- Closes one end of the folded steel pan that forms the bottom of an outdoor transformer's oil tank. It must stay oil-tight for decades.
- Heights count from the pan's inner floor.
- Pan: 4 mm plate, 408 between its side walls, inside bend radius 4, walls 188 high.
- A corrugated wall of 1.2 mm sheet laps the outer face from height 178 up. It has to lie flat across this part and the pan's end edges.
- A flat bar, 30 deep and 12 high, runs across the inner face from 156 to 168. It takes the corrugated wall's thrust.
- Load: up to 11.7 kPa over the oil, plus about 9.5 kPa of oil head at the floor.
- Air from -25 to 40 °C, rain; hot oil inside.
- 800 a year.

The plate has to fill the pan's open end, carry about 21 kPa and give the thin wall above a flat face to be welded to.

- **Outline:** 408 x 188, the clear opening of the pan. The two lower corners are rounded to 4, like the pan's inside bend; square corners would foul the bend and hold the plate off the floor.
- **Position:** it stands between the pan's walls, flush with their ends, so the corrugated wall laps plate and pan edges in one plane.
- **Thickness:** 4 mm, equal to the pan, so both sides of the seam take the same welding heat. Between floor and bar the plate spans 156. As a clamped strip it sees 0.021 x 156² / 12 x 6 / 4² = 16 MPa, against 235 at yield.
- **Material and process:** S235 welds readily to the pan. A flat outline with two radii is a plain laser cut, and nothing needs folding.

CAD program (FreeCAD, mm):

```python
"""Pan end, drawn lying flat: y is the height above the pan's inner floor, z runs inward from the outer face."""

import FreeCAD as App
import Part
from FreeCAD import Vector

TANK_W = 416
TANK_T = 4
SKID_H = 70
WALL_Z = 252
WALL_LAP = 10
PAN_H = WALL_Z + WALL_LAP - SKID_H
PAN_BEND_R = 4

half, high = TANK_W / 2 - TANK_T, PAN_H - TANK_T
end = Part.makeBox(2 * half, high, TANK_T, Vector(-half, 0, 0))

# the two lower corners: short edges through the thickness, at y = 0
corners = [
    e for e in end.Edges
    if abs(e.CenterOfMass.y) < 0.001 and abs(e.CenterOfMass.z - TANK_T / 2) < 0.001
]
end = end.makeFillet(PAN_BEND_R, corners)

result = end
Part.show(result)
```
